A servo motor needs a plate that shows its type and ratings, readable from the side for the life of the machine. It needs about 50 cm² of printable face.

It sits on the side of a painted aluminium housing. There the surface is a slight cone: radius 93.3 mm at the middle of the free area, narrowing by 1° toward the rear. The area is free for 75 mm along the axis and 38° up and down from the horizontal. The housing wall is a seal against coolant, so it must not be pierced. It gets warm and is wiped with oily rags. We need 1,200 a year.

Since the wall can't be pierced, the plate is glued, and a glued plate must lie close without springing back. Half-hard aluminium 1050-H14, 0.46 mm thick, is cut flat and rolled tighter than the housing, so that it opens to the housing's radius when let go.

It is 61 mm along the axis and spans 62°, about 101 mm round the curve. That gives 62 cm² of face and leaves free surface on every side.

The plate is a plain cylinder although the housing is a cone. Tilted by 1° it follows the cone along its centre line. At its corners the mismatch is 0.53 x (1 - cos 31°), or under 0.1 mm, which the glue fills. A conical blank would gain nothing. How well its print stands coolant and wiping is to be tested.

The part in build123d (millimetres):

```python
"""Rating plate, drawn untilted about Z, with z = 0 at the middle of its width.

It runs from +X through 62 degrees toward +Y, so the centre line that lies level on the motor is at 31 degrees here.
Stations (_Z) count from the motor's mounting face.
"""

import math
from build123d import *

DRAFT = 1
BRACKET_L = 50
BODY_D, SHELL_L = 188, 320
HOUSING_Z = -BRACKET_L - SHELL_L
PLATE_W, PLATE_ARC, PLATE_T, PLATE_Z = 61, 62, 0.46, -412


def tan(degrees):
    return math.tan(math.radians(degrees))


def ring_section(bore, outside, z0, z1, edge=0):
    with BuildSketch(Plane.XZ) as section:
        with Locations(((bore + outside) / 4, (z0 + z1) / 2)):
            Rectangle((outside - bore) / 2, abs(z1 - z0))
        if edge:
            chamfer(section.vertices(), edge)
    return section.sketch


PLATE_R = BODY_D / 2 + (PLATE_Z - HOUSING_Z) * tan(DRAFT) + 0.05

with BuildPart() as plate:
    revolve(ring_section(2 * PLATE_R, 2 * (PLATE_R + PLATE_T), -PLATE_W / 2, PLATE_W / 2), Axis.Z, PLATE_ARC)

result = plate.part
```
